- Seals the top of a power converter's case under a drone, against spray.
- Datum: centre of the case's top face. The case measures 160 x 224 mm, with 2 mm corners.
- M3 threads in the case: x = ±77 at y = 0, ±54.5 and ±109; x = 0 at y = ±109; and (±56, ±105.5).
- The screws stand on hard pads level with the top face. Between them lies a 2 mm sponge gasket in a 1.4 mm recess.
- The last four screws also hold studs, 6.4 mm across, that carry the case.
- Two rails run lengthwise at x = ±66, each 13 mm wide, with their undersides 2.3 mm above the case.
- 800 V inside: the lid must conduct, so that it can be earthed through its screws.
- 100 a year.

The rails leave 2.3 mm above the case, which rules out ribs or a raised rim under them. A flat 2 mm sheet fits and keeps 0.3 mm clear.

It is 5052 aluminium, laser-cut to the case's outline and anodised. Metal is needed for the earth bond; toothed washers under the screw heads can bite through the anodising.

The sheet has no bends and no gasket groove, because the recess in the case already sets the squeeze: 2 mm of sponge closes to 1.4 mm, or 30%, once the lid meets the pads. The sheet only has to stay flat between screws, which are 54.5 mm apart along the sides.

All sixteen holes are 3.4 mm, so the lid drops onto the pattern without fitting. At the four studs it is clamped between stud and pad, and the case's weight passes through the screws into the studs.

The part in FreeCAD (millimetres):

```python
"""Converter lid."""

import FreeCAD as App
import Part
from FreeCAD import Vector

CLEAR = {2: 2.2, 3: 3.4, 4: 4.5}
CASE_W = 160
CASE_L = 224
CASE_R = 2
CASE_LID_T = 2
CASE_SCREWS = [(x, y) for x in (77, -77) for y in (-109, -54.5, 0, 54.5, 109)] + [(0, -109), (0, 109)]
STUD_AT = (56, 105.5)


def bore(d, depth, places):
    """A plain hole down from each location."""
    return [Part.makeCylinder(d / 2, depth, p - Vector(0, 0, depth)) for p in places]


def grid(size, centre=(0, 0)):
    return [(centre[0] + i * size[0] / 2, centre[1] + j * size[1] / 2) for i in (-1, 1) for j in (-1, 1)]


def from_above(places, z):
    return [Vector(x, y, z) for x, y in places]


STUD_HOLES = grid((2 * STUD_AT[0], 2 * STUD_AT[1]))

lid = Part.makeBox(CASE_W, CASE_L, CASE_LID_T, Vector(-CASE_W / 2, -CASE_L / 2, 0))
lid = lid.makeFillet(CASE_R, [e for e in lid.Edges if e.BoundBox.ZLength > CASE_LID_T / 2])
lid = lid.cut(bore(CLEAR[3], CASE_LID_T, from_above(CASE_SCREWS + STUD_HOLES, CASE_LID_T)))

result = lid
Part.show(result)
```
